Inside the open upper end of a robot's link arm, the rough cast middle of the elbow hub is in plain view and should get a smooth, painted face. The hub offers three M6 threads, 12 mm deep, on a 130 mm circle about the elbow axis, one of them pointing toward the shoulder. Round them, on a 205 mm circle, lie twelve M16 screws in spot faces of 28 mm that must stay free for a wrench. The piece carries no load, sits in foundry dust, and is needed 400 times a year.

With no load to carry, a flat disc is enough. It is laser cut from 3 mm S235, which stays flat between three screws, and powder coated.

The spot faces leave a free circle of 205 − 28 = 177 mm. The disc is 168 mm across, so 4.5 mm stays open all round and every M16 screw can be tightened with the cap in place.

Three holes of 6.6 mm on the 130 mm circle take M6 screws. Their clearance takes up small errors in the places of the threads. A 12 mm screw still has 9 mm of thread under the plate.

CAD program (build123d, mm):

```python
"""Elbow cap."""

import math
from collections import namedtuple
from functools import cache
from build123d import *

LINK = 1250
A3_FACE = -185
DRAFT = math.tan(math.radians(2))
LEAD_IN = 0.5
CAST_EDGE = 1
PITCH = {3: 0.5, 4: 0.7, 5: 0.8, 6: 1, 8: 1.25, 10: 1.5, 12: 1.75, 16: 2, 20: 2.5, 24: 3}
TAP_DRILL = {3: 2.5, 4: 3.3, 5: 4.2, 6: 5, 8: 6.8, 10: 8.5, 12: 10.2, 16: 14, 20: 17.5, 24: 21}
CLEAR = {3: 3.4, 4: 4.5, 5: 5.5, 6: 6.6, 8: 9, 10: 11, 12: 13.5, 16: 17.5, 20: 22, 24: 25}
X, Y, Z, O = Vector(1, 0, 0), Vector(0, 1, 0), Vector(0, 0, 1), Vector(0, 0, 0)


def across(axis, at=0):
    """The plane square to an axis. Its sketch coordinates are (y, z), (x, z) or (x, y)."""
    return {"x": Plane.YZ.offset(at), "y": Plane.XZ.offset(-at), "z": Plane.XY.offset(at)}[axis]


def facing(at, out, x=None):
    """A place whose z points along out."""
    return Plane(origin=Vector(at), z_dir=out, x_dir=x or (Y if abs(out.X) > 0.9 else X - out * out.X)).location


def polar(r, angle):
    return r * math.cos(math.radians(angle)), r * math.sin(math.radians(angle))


def round_about(at, out, circle, count, first=0):
    """Points on a bolt circle; count may be a list of angles."""
    angles = count if isinstance(count, (list, tuple)) else [first + 360 * k / count for k in range(count)]
    return [(facing(at, out) * Pos(*polar(circle / 2, a))).position for a in angles]


def outline(points, plane=Plane.XZ):
    """A polygon; a third number rounds that corner."""
    with BuildSketch(plane) as sketch:
        Polygon(*[p[:2] for p in points], align=None)
        for u, v, r in (p for p in points if len(p) == 3):
            fillet(sketch.vertices().sort_by_distance((u, v, 0))[0], r)
    return sketch.sketch


def band(circles, plane=Plane.XY, grow=0):
    """The outline of a band laid anticlockwise round circles (u, v, radius); a negative radius presses it in."""
    circles = [(Vector(u, v), r + grow) for u, v, r in circles]
    leaves = [math.atan2((b - a).Y, (b - a).X) - math.acos((r - s) / (b - a).length) for (a, r), (b, s) in zip(circles, circles[1:] + circles[:1])]
    arcs = []
    for (centre, r), come, go in zip(circles, leaves[-1:] + leaves, leaves):
        sweep = (go - come) % math.tau - (math.tau if r < 0 else 0)
        arcs.append([centre + Vector(math.cos(come + sweep * f), math.sin(come + sweep * f)) * r for f in (0, 0.5, 1)])
    edges = [e for arc, after in zip(arcs, arcs[1:] + arcs[:1]) for e in (Edge.make_three_point_arc(*arc), Edge.make_line(arc[2], after[0]))]
    return plane * Face(Wire(edges))


def arc_slot(r, start, end, width):
    with BuildSketch() as sketch:
        SlotArc(Edge.make_circle(r, start_angle=start, end_angle=end), width)
    return sketch.sketch


def boss(circles, axis, root, tip, draft=DRAFT):
    """A drafted boss or pocket, largest at its root."""
    shrink = abs(tip - root) * draft
    if len(circles) == 1:
        (u, v, r), = circles
        a, b = (across(axis, at).from_local_coords((u, v)) for at in (root, tip))
        return Solid.make_cone(r, r - shrink, abs(tip - root), Plane(a, z_dir=b - a)) if draft else rod(a, (b - a).normalized(), 2 * r, abs(tip - root))
    face = band(circles, across(axis, root))
    if not draft:
        return Solid.extrude(face, across(axis, tip).origin - across(axis, root).origin)
    return Solid.make_loft([face.outer_wire(), band(circles, across(axis, tip), -shrink).outer_wire()], True)


def rod(at, way, d, length):
    return Solid.make_cylinder(d / 2, length, Plane(Vector(at), z_dir=way))


def spun(points, at=O, out=Z):
    """A solid of revolution from (radius, height) points."""
    return facing(at, out) * Solid.revolve(outline(points).face(), 360, Axis.Z)


Seat = namedtuple("Seat", "at out d high inner fit", defaults=(0, False))  # round face or bore, from its floor outward; inner: what is open before
Slot = namedtuple("Slot", "at to out d high")  # round-ended, from its floor outward
Track = namedtuple("Track", "at out d high r start end")  # a slot along an arc about at
Rim = namedtuple("Rim", "at out d high", defaults=(CAST_EDGE,))  # a chamfer round a face
Hole = namedtuple("Hole", "at out d deep tap thread fit point pitch sink", defaults=(0, 0, False, 140, 0, 0))  # from its mouth inward; pitch: if not coarse; sink: the break of its mouth


def tapped(points, out, size, thread):
    return [Hole(Vector(p), out, TAP_DRILL[size], thread + 3 * PITCH[size], size, thread) for p in points]


def cutters(cuts):
    """What a list of machined features takes away."""
    solids = []
    for c in cuts:
        r = c.d / 2
        if isinstance(c, Hole):
            wall = [(c.tap / 2, 0), (c.tap / 2, -c.thread), (r, -c.thread)] if c.tap else [(r + c.sink, 0), (r, -c.sink)] if c.sink else [(r, 0)]
            solids.append(spun([(0, 0), *wall, (r, -c.deep), (0, -c.deep - r / math.tan(math.radians(c.point / 2)))], c.at, c.out))
        elif isinstance(c, Slot):
            run = Vector(c.to) - Vector(c.at)
            solids.append(facing(c.at, c.out, run.normalized()) * boss([(0, 0, r), (run.length, 0, r)], "z", 0, c.high, 0))
        elif isinstance(c, Track):
            solids.append(facing(c.at, c.out) * Solid.extrude(arc_slot(c.r, c.start, c.end, c.d).face(), Z * c.high))
        elif isinstance(c, Rim):
            solids.append(spun([(r - c.high - 1, 1), (r + 1, 1), (r + 1, -c.high - 1)], c.at, c.out))
        elif isinstance(c, Seat) and c.fit:
            solids.append(spun([(0, 0), (r, 0), (r, c.high - LEAD_IN), (r + LEAD_IN, c.high), (0, c.high)], c.at, c.out))
        else:
            solids.append(rod(c.at, c.out, c.d, c.high))
    return solids


CAP_THREADS = tapped(round_about((0, A3_FACE - 38, LINK), Y, 130, 3, 90), -Y, 6, 12)


def plate(circles, t, holes=(), cuts=()):
    """A flat piece on z = 0; holes are (x, y, diameter)."""
    with BuildPart() as piece:
        with BuildSketch():
            add(band(circles)) if len(circles) > 1 else Circle(circles[0][2])
            for x, y, d in holes:
                with Locations((x, y)):
                    Circle(d / 2, mode=Mode.SUBTRACT)
        extrude(amount=t)
        if cuts:
            add(cutters(cuts), mode=Mode.SUBTRACT)
    return piece.part


@cache
def make_elbow_cap():
    return plate([(0, 0, 84)], 3, [(h.at.X, h.at.Z - LINK, CLEAR[6]) for h in CAP_THREADS])


result = make_elbow_cap()
```
